This upright carries a sprue picker's swinging arm and all its air gear. Heights are from its foot, which stands on a ledge. A spigot 96 mm wide inside the front wall takes four M10 bolts, 31 mm to either side, at 49 and 94 mm. A bearing housing passes from front to rear at 410 mm, 72 mm across in front and 64 mm behind, with four M6 screws on a 92 mm circle. A 16 mm stud for the swing cylinder sits at 704 mm and ends in M12 at the rear. A shock absorber's block takes two M8 screws at 317 and 353 mm, 36 mm to the left or right. The valve box hangs on the left wall by four M6 screws at 478 and 642 mm, 22 mm before and 34 mm behind the wall's middle. A clamp handle, 16 mm thick, turns 130 degrees round the rear right corner at 9 mm, and an 11 mm index lever rises 10 mm through the right wall from 170 mm. The index rod's guide, 30 mm across, enters the left wall at 260 mm, with an M4 screw 20 mm before and behind it. An air service unit takes two M6 screws in the rear wall at 562 mm, 12 mm to either side. In front, a yellow bracket takes two M6 screws at 19 mm, 32 mm to either side, and two M4 screws enter the spigot beside the left bolts, 42 mm from the middle. Hoses pass a 24 mm hole in the left wall at 668 mm, 20 mm before the wall's middle, and a 20 mm hole in front at 709 mm, 36 mm to the right. A cap takes an M3 screw in front and behind at 750 mm. Loads at the foot reach 310 N m sideways and 230 N m forward. Yearly need: 300.

Everything mounts on flat faces at right angles, so a square tube does the job, sawn to length and milled. It is S235, 110 x 110 x 3 mm and 782 mm long, powder coated. The holes for the housing, the stud, the rod guide and the rivet nuts are plugged for coating: they leave 0.1 mm of play or less, and a coat of 0.07 mm would take 0.14 mm.

Above the bolts, the weakest section for forward bending lies at the bearing housing, where front and rear walls lose 72 and 64 mm. About 22,000 mm³ of section modulus remains, so 230 N m gives 10 MPa.

A 3 mm wall holds barely three turns of an M6 thread. The housing, valve box, air service unit and shock absorber therefore screw into countersunk rivet nuts. The absorber has holes on both sides, for either direction of swing.

The stud's hole is 16 mm in front but 12.1 mm behind, so its shoulder bears on the rear wall from inside. The handle's window is 20 mm high, open at the foot, and runs round the rear corner. The lever's slot is 22.5 mm high, and its upper end stops the lever.

CAD program (CadQuery, mm):

```python
"""Column. Its foot is at z = 0 and its front looks along -y; heights such as SWING_Z count from the machine's sole, COLUMN_Z = 130 mm below the foot."""

import math
import cadquery as cq

CLEAR = {3: 3.4, 4: 4.5, 5: 5.5, 6: 6.6, 8: 9, 10: 11, 12: 13}
RIVET_NUT = {6: (9, 13), 8: (11, 15)}  # countersunk: hole, and length as set
RIVET_HEAD = 1  # depth of their countersinks
SWING_Z = 540
NECK_H = 106
INDEX_LIFT = 10
ROD_GUIDE_Z = 390
ROD_GUIDE_D = 30
ROD_GUIDE_SCREWS = (-20, 20)
DISC_T = 22
LEDGE_Z = DISC_T + 2
HANDLE_Z = 139
HANDLE_STEM = 16
HANDLE_HOLES, HANDLE_SPARE, HANDLE_FREE = 4, 14, 26  # wherever the nut comes tight, one of its holes lies in the window with this much to tighten and to free
HANDLE_TURN = 360 // HANDLE_HOLES + HANDLE_FREE
LEVER_Z = 300
LEVER_D = 11
COLUMN_W, COLUMN_WALL, COLUMN_R, COLUMN_TOP = 110, 3, 6, 912
COLUMN_Z = NECK_H + LEDGE_Z
KNOBS = [(x, z) for x in (-31, 31) for z in (179, 224)]
SIDE_SCREWS = [(-42, z) for _, z in KNOBS[:2]]
TRAY_SCREWS = [(-32, 149), (32, 149)]
CAP_SCREW_Z = 880
STUD_Z = 834
STUD_D = 16
STUD_HOLE = 12.1
GROMMET_AT, GROMMET_D = (36, 839), 20
PASS_AT, PASS_D = (-20, 798), 24  # hoses from the box into the column
HOUSING_D = 72
HOUSING_PCD = 92
HOUSING_TAIL = 64
HOUSING_SCREWS = [(HOUSING_PCD / 2 * math.cos(math.radians(a)), HOUSING_PCD / 2 * math.sin(math.radians(a))) for a in (45, 135, 225, 315)]
AIR_UNIT_Z = 680
AIR_UNIT_SCREWS = [(-12, 12), (12, 12)]
BOX_Z = 552
BOX_Y = -50
BOX_SCREWS = [(y, z) for y in (28, 84) for z in (56, 220)]
DOG_R = 75
BUFFER_X = 36
BUFFER_PITCH = 36
BUFFER_SCREWS = [(side * BUFFER_X, end * BUFFER_PITCH / 2 - DOG_R) for side in (-1, 1) for end in (-1, 1)]


def window_edge(angle):
    """Where the side of the handle meets a wall of the column, at an angle from that wall's middle."""
    return round(COLUMN_W / 2 * math.tan(math.radians(angle)) + HANDLE_STEM / 2 / math.cos(math.radians(angle)), 1)


WINDOW_NEAR, WINDOW_FAR, WINDOW_H, WINDOW_R = window_edge(HANDLE_SPARE), window_edge(HANDLE_TURN - 90), HANDLE_Z - COLUMN_Z + HANDLE_STEM / 2 + 3, 5


def make_column():
    half, wall, length = COLUMN_W / 2, COLUMN_WALL + 1, COLUMN_TOP - COLUMN_Z
    inner = COLUMN_W - 2 * COLUMN_WALL

    # outward-looking workplanes on the walls, with their origins at the height of the sole
    front = cq.Workplane("XZ", origin=(0, -half, -COLUMN_Z))
    rear = cq.Workplane(cq.Plane(origin=(0, half, -COLUMN_Z), xDir=(-1, 0, 0), normal=(0, 1, 0)))
    left = cq.Workplane(cq.Plane(origin=(-half, 0, -COLUMN_Z), xDir=(0, -1, 0), normal=(-1, 0, 0)))  # local x is -y

    bore = cq.Workplane("XY").rect(inner, inner).extrude(length).edges("|Z").fillet(COLUMN_R - COLUMN_WALL)
    column = cq.Workplane("XY").rect(COLUMN_W, COLUMN_W).extrude(length).edges("|Z").fillet(COLUMN_R).cut(bore)

    for face, spots, d in (
        (front, KNOBS, CLEAR[10]),
        (front, SIDE_SCREWS, CLEAR[4]),
        (front, TRAY_SCREWS, CLEAR[6]),
        (front, [GROMMET_AT], GROMMET_D),
        (front, [(0, SWING_Z)], HOUSING_D),
        (rear, [(0, SWING_Z)], HOUSING_TAIL),
        (front, [(0, STUD_Z)], STUD_D),
        (rear, [(0, STUD_Z)], STUD_HOLE),
        (front, [(0, CAP_SCREW_Z)], 3),
        (rear, [(0, CAP_SCREW_Z)], 3),
        (left, [(-PASS_AT[0], PASS_AT[1])], PASS_D),
        (left, [(0, ROD_GUIDE_Z)], ROD_GUIDE_D),
        (left, [(-y, ROD_GUIDE_Z) for y in ROD_GUIDE_SCREWS], 4),
    ):
        column = column.copyWorkplane(face).pushPoints(spots).hole(d, wall)

    # rivet nuts
    for face, spots, d in (
        (front, [(x, SWING_Z + z) for x, z in HOUSING_SCREWS], 6),
        (left, [(-(BOX_Y + y), BOX_Z + z) for y, z in BOX_SCREWS], 6),
        (rear, [(-x, AIR_UNIT_Z + z) for x, z in AIR_UNIT_SCREWS], 6),
        (front, [(x, SWING_Z + z) for x, z in BUFFER_SCREWS], 8),
    ):
        hole_d = RIVET_NUT[d][0]
        column = column.copyWorkplane(face).pushPoints(spots).cskHole(hole_d, hole_d + 2 * RIVET_HEAD, 90, wall)

    # slot for the lever
    column = (
        column.copyWorkplane(cq.Workplane("YZ", origin=(half - wall, 0, -COLUMN_Z)))
        .pushPoints([(0, LEVER_Z + INDEX_LIFT / 2 - 0.75)])
        .slot2D(LEVER_D + 2 + INDEX_LIFT - 0.5, LEVER_D + 2, 90)
        .cutBlind(wall)
    )

    # the handle's window runs round the rear corner
    for plane, edge in (
        (cq.Workplane("YZ", origin=(half - COLUMN_R, 0, 0)), WINDOW_NEAR),
        (cq.Workplane("XZ", origin=(0, half, 0)), WINDOW_FAR),
    ):
        window = (
            plane.moveTo(-edge, -1)
            .lineTo(half, -1)
            .lineTo(half, WINDOW_H)
            .lineTo(-edge + WINDOW_R, WINDOW_H)
            .tangentArcPoint((-WINDOW_R, -WINDOW_R))
            .close()
            .extrude(COLUMN_R)
        )
        column = column.cut(window)
    return column


result = make_column()
```
